A satellite receiver of 1 kg rides above a survey boat's deck on this post. Heights count from the top of the foot flange. The flange has a 12 mm centring bore, 7 mm deep, and four countersunk M4 screws on a 25 mm circle that reach 9 mm up into the post. At 139 mm a stud screws in from above, with an M16 x 2 thread 20 mm long under a 26 mm collar. The receiver's 4.5 mm lead arrives from forward at about 114 mm and has to leave to port at about 61 mm, led through the post so that it can't snag. Rain must not collect inside. A knock of 50 N acts sideways 60 mm above the top. Yearly need: 150.

I turn it from 6061-T6 bar, 36 mm across, and anodise it. That width takes the 26 mm collar and leaves metal round the four M4 threads.

An M16 thread 24 mm deep takes the stud. Below it a 14 mm bore carries the lead down to 57 mm. An 8 x 24 mm slot forward lets the lead in, and a 16 x 56 mm slot to port lets it out. Both have 3.5 mm corners. The port slot starts at 45 mm, lower than the bore's floor, so all but a drop of water runs out.

The slotted part is the weakest. At the bore's floor the knock has a lever of 142 mm, or 7.1 N m; on about 2,300 mm³ that is 3 MPa, so the large slots cost nothing that matters.

A spigot of 11.95 mm, 4 mm long, centres the foot. The M4 threads are 12 mm deep for 9 mm of screw. A 4 mm radius rounds the top edge for hands.

The model, in build123d:

```python
"""Mast."""

import math
from build123d import *

DECK = 220
PAD_H = 2
SPONGE_SEAT = 2
MAST_D = 36
MAST_TOP = 150
MAST_BORE, MAST_BORE_L, MAST_SLOT_DEPTH = 14, 82, 15  # the cable way drains through the slot
FLANGE_T = 5
FLANGE_BOSS = (42, 2)
MAST_PILOT = (12, 4)
MAST_PCD = 25
MAST_THREAD = (16, 2, 20)
MAST_SLOT, MAST_INLET, MAST_SLOT_R = (16, 56, 73), (8, 24, 110), 3.5  # width, length, height of the middle


def circle_of(d, count, start=0):
    return [(d / 2 * math.cos(a), d / 2 * math.sin(a)) for a in (math.radians(start + 360 * k / count) for k in range(count))]


def turned(points):
    """A body of revolution about z through (radius, z) points."""
    with BuildPart() as body:
        with BuildSketch(Plane.XZ):
            Polygon(*points, align=None)
        revolve(axis=Axis.Z)
    return body.part


MAST_FOOT = DECK + PAD_H + SPONGE_SEAT + FLANGE_T + FLANGE_BOSS[1]
MAST_L = round(DECK + MAST_TOP - MAST_FOOT)
MAST_SCREWS = circle_of(MAST_PCD, 4, 45)
MAST_NOSE_R, MAST_TAP_L, MAST_SCREW_L = 4, 24, (12, 16)  # thread and drill depths


def drill_point(d):
    return d / 2 / math.tan(math.radians(59))


r, pilot, depth, bore = MAST_D / 2, MAST_PILOT[0] / 2 - 0.025, MAST_PILOT[1], MAST_BORE / 2
thread, floor = MAST_THREAD[0] / 2, MAST_L - MAST_BORE_L
body = turned([(0, -depth), (pilot - 0.5, -depth), (pilot, 0.5 - depth), (pilot, 0), (r, 0), (r, MAST_L), (thread, MAST_L), (thread, MAST_L - MAST_TAP_L), (bore, MAST_L - MAST_TAP_L), (bore, floor), (0, floor - drill_point(MAST_BORE))])
tapped = turned([(0, 0), (2, 0), (2, MAST_SCREW_L[0]), (1.65, MAST_SCREW_L[0]), (1.65, MAST_SCREW_L[1]), (0, MAST_SCREW_L[1] + drill_point(3.3))])
with BuildPart() as mast:
    add(body)
    fillet(edges().group_by(Axis.Z)[-1].sort_by(SortBy.RADIUS)[-1], MAST_NOSE_R)
    with Locations(*MAST_SCREWS):
        add(tapped, mode=Mode.SUBTRACT)
    # The receiver's lead goes in forward and comes out to port
    for plane, (width, length, z) in ((Plane.XZ, MAST_SLOT), (Plane.YZ.rotated((0, 0, 180)), MAST_INLET)):
        with BuildSketch(plane.offset(r - MAST_SLOT_DEPTH)):
            with Locations((0, z)):
                RectangleRounded(width, length, MAST_SLOT_R)
        extrude(amount=MAST_D, mode=Mode.SUBTRACT)

result = mast.part
```
